Two flat springs carry the trough of a vibrating parts feeder and throw it forward. Please design the spring; both are the same, 200 a year in all.

Each one joins a lower block to an upper bar. Their seats lie in one plane that leans 15 degrees from upright. Along that plane the free gap between block and bar is 32 mm. Both have two M4 threads, 15 mm each side of the middle, and the two rows are 46.1 mm apart. A clamp bar, 50 mm wide and 12 mm high, lies over each row.

The trough side weighs 1.6 kg and the bed side 2.4 kg. They should swing against each other at 80 to 100 Hz; the magnet's controller covers 40 to 120 Hz. Block and bar move 0.5 mm each way against each other, for two shifts a day. The springs must not crack or rust.

The frequency fixes the stiffness. The two masses act like 1.6 x 2.4 / 4.0 = 0.96 kg, so 90 Hz asks for about 150 N/mm from each spring.

A strip 50 mm wide and 0.8 mm thick, held at both ends over 32 mm, gives 12 x 190,000 x 2.13 / 32³ = 148 N/mm, which puts the pair at about 88 Hz. At 1 mm thickness it would be 1.95 times as stiff and reach about 123 Hz, beyond the controller.

Stress at the clamps is 3 x 190,000 x 0.8 x 0.5 / 32² = 223 MPa. Hard-rolled 301 stands that for a very long life, and it doesn't rust.

I laser-cut it flat and tumble it, because a crack would start at a rough edge. The strip is 58 mm long, so it ends flush with the clamps, with 1.5 mm corner radii. The 4.5 mm holes lie under the clamps, away from the bending.

The model, in OpenSCAD:

```openscad
// Leaf spring.

$fn = 96;

CLEAR_M4 = 4.5;
LEAN = 15;
LEAF_T = 0.8;
LEAF_W = 50;
LEAF_HOLE_Y = 15;
LEAF_HOLE_Z = [58.5, 103];
CLAMP_H = 12;
LEAF_SPAN = (LEAF_HOLE_Z[1] - LEAF_HOLE_Z[0]) / cos(LEAN);
CORNER_R = 1.5;

module rounded_rectangle(length, width, radius) {
    offset(r = radius)
        square([length - 2 * radius, width - 2 * radius], center = true);
}

linear_extrude(height = LEAF_T)
    difference() {
        translate([0, LEAF_SPAN / 2])
            rounded_rectangle(LEAF_W, LEAF_SPAN + CLAMP_H, CORNER_R);
        for (s = [-1, 1], y = [0, LEAF_SPAN])
            translate([s * LEAF_HOLE_Y, y])
                circle(d = CLEAR_M4);
    }
```
